The front bay of a mobile robot holds its control electronics. We want them wired and tested on a bench, then dropped in as one unit. Design the carrier; 150 a year.

Datum: its middle, x to the rear, y to the right. It stands on four M5 standoffs on a 216 × 290 mm rectangle, with 22 mm of air below. It may reach 123 mm forward, where a camera plug begins, and 162 mm to either side, where two pillars of the frame stand.

It carries:
- a computer, 110 × 160, M5 feet at (49, −139) and (49, 35)
- a circuit board, 90 × 150, on M3 standoffs at (−63 ± 40, −55 ± 70)
- a 225 mm rail with clip-on modules 90 mm long, M5 screws at (±104, 95)

Together they weigh about 2.5 kg. The floor joints shake everything. Dry air.

A flat plate is enough: the load is small, and the units sit close to the four feet. I make it 236 × 310 mm, which holds all three units and stays 5 mm short of the camera's plug.

It is S235, 5 mm thick. The thickness comes from the threads, not from strength. M5 tapped in 5 mm has six turns, enough to tighten the screws fully without stripping, so every unit screws on from above and nothing needs a nut below. That is what allows bench assembly. Turns alone don't keep a screw from shaking loose, and the robot's parts list has no thread lock on any of the screws and standoffs here: all of them must get it. The plate weighs 2.9 kg, which I accept for having no bends or inserts.

The laser cuts the outline with R6 corners and all twelve holes: four of 5.5 mm for the standoffs' screws, four tapped M5 for computer and rail, and four tapped M3 for the board. Zinc plating protects it and leaves the metal conductive for earthing.

The model, in CadQuery:

```python
"""Control tray."""

import cadquery as cq

CONTROL_AT, CONTROL_TRAY, CONTROL_T, CONTROL_PITCH = (-447, 0), (236, 310), 5, (216, 290)
BOARD_AT = (-510, -55)
BOARD_PITCH = (80, 140)
DIN_AT = (-447, 95)
DIN_PITCH = 208
UNITS = {
    "computer": dict(feet=174),
}
COMPUTER_AT = cq.Location(cq.Vector(-398, -52, 0), cq.Vector(0, 0, 1), 90)
CLEAR = {5: 5.5}


def grid(x, y):
    return [(sx * x / 2, sy * y / 2) for sx in (-1, 1) for sy in (-1, 1)]


def pair(pitch):
    return [(-pitch / 2, 0), (pitch / 2, 0)]


def plan_points(place, points):
    return [(place * cq.Location(cq.Vector(*p))).toTuple()[0][:2] for p in points]


CONTROL_FEET = plan_points(cq.Location(cq.Vector(*CONTROL_AT)), grid(*CONTROL_PITCH))
COMPUTER_FEET = plan_points(COMPUTER_AT, pair(UNITS["computer"]["feet"]))
BOARD_FEET = plan_points(cq.Location(cq.Vector(*BOARD_AT)), grid(*BOARD_PITCH))
DIN_FEET = plan_points(cq.Location(cq.Vector(*DIN_AT)), pair(DIN_PITCH))

tray = cq.Workplane("XY").box(*CONTROL_TRAY, CONTROL_T, centered=(True, True, False)).edges("|Z").fillet(6)
for places, d in ((CONTROL_FEET, CLEAR[5]), (COMPUTER_FEET + DIN_FEET, 5), (BOARD_FEET, 3)):
    tray = (
        tray.faces(">Z")
        .workplane(origin=(0, 0, 0))
        .pushPoints([(x - CONTROL_AT[0], y - CONTROL_AT[1]) for x, y in places])
        .hole(d)
    )

result = tray
```
